The rear end of an air cylinder's 32 mm bore must be closed against 1.0 MPa, with 1.5 MPa at proof. Measured from the body's rear face, the closure sits in a 34 mm seat between a retaining ring that ends at 3.5 mm and a step at 7.6 mm, and it slides in past a 1.2 mm O-ring lying in a 35.8 mm groove in the seat, at 4.6 to 6.2 mm. It also carries a soft ring, 3 mm thick and 25 mm across with a 25.8 mm barb 0.7 mm high at its base, whose top must stand at 8.9 mm to stop the piston, with blows of up to 2.5 kN; 4,000 are made a year.

A plain disc is enough, because the body holds the seal. I turn it from 6061-T6 bar and anodise it: 33.9 mm across and 3.9 mm thick, which leaves 0.2 mm of end play between ring and step. The inner edge has a 30° lead so that it passes the O-ring without cutting it.

The soft ring sits in a recess 25 mm across and 1.5 mm deep. An undercut of 26 x 0.8 mm at the floor catches its barb, so it needs no glue, and its top comes to 7.4 + 1.5 = 8.9 mm.

The recess leaves a 2.4 mm floor. Taken as a disc of 17 mm radius held at its edge, it sees 1.24 × 1.0 × 17² / 2.4² = 62 MPa at working pressure and 93 MPa at proof. The 2.5 kN blows load it harder than the air's 908 N, so its life under them is to be tested.

CAD program (build123d, mm):

```python
"""Head cover. z = 0 is the outer face, which bears on the ring."""

import math
from build123d import *

LEAD = 0.5  # lead-in chamfers
BREAK = 0.3  # broken edges
SEAT_PLAY = 0.1  # covers in their seats, before anodising
SEAT_D = 34  # for internal retaining rings JIS B 2804 size 34
COVER_T = 3.9  # head cover
SEAL_LEAD_ANGLE = 30  # wherever a seal is pushed over an edge
SEAL_LEAD_L = LEAD / math.tan(math.radians(SEAL_LEAD_ANGLE))
BUMPER_OD = 25
BUMPER_SUNK = 1.5
UNDERCUT_D, UNDERCUT_W = 26, 0.8
ON_BASE = (Align.CENTER, Align.CENTER, Align.MIN)
UNDER_TOP = (Align.CENTER, Align.CENTER, Align.MAX)


def rims(part, d, z):
    """The circular edges of diameter d about the z axis, at height z."""
    return [e for e in part.edges().filter_by(GeomType.CIRCLE)
            if abs(2 * e.radius - d) < 1e-4 and (e.arc_center - Vector(0, 0, z)).length < 1e-4]


def bumper_seat():
    """The undercut recess that holds a bumper, down from z = 0."""
    with BuildPart(mode=Mode.PRIVATE) as seat:
        Cylinder(BUMPER_OD / 2, BUMPER_SUNK, align=UNDER_TOP)
        Cone(BUMPER_OD / 2, BUMPER_OD / 2 + BREAK, BREAK, align=UNDER_TOP)
        with Locations((0, 0, -BUMPER_SUNK)):
            Cylinder(UNDERCUT_D / 2, UNDERCUT_W, align=ON_BASE)
    return seat.part


r = (SEAT_D - SEAT_PLAY) / 2
seat = bumper_seat()
with BuildPart() as cover:
    with BuildSketch(Plane.XZ):
        Polygon((0, 0), (r, 0), (r, COVER_T - SEAL_LEAD_L), (r - LEAD, COVER_T), (0, COVER_T), align=None)
    revolve(axis=Axis.Z)
    chamfer(rims(cover, 2 * r, 0), BREAK)
    with Locations((0, 0, COVER_T)):
        add(seat, mode=Mode.SUBTRACT)

result = cover.part
```
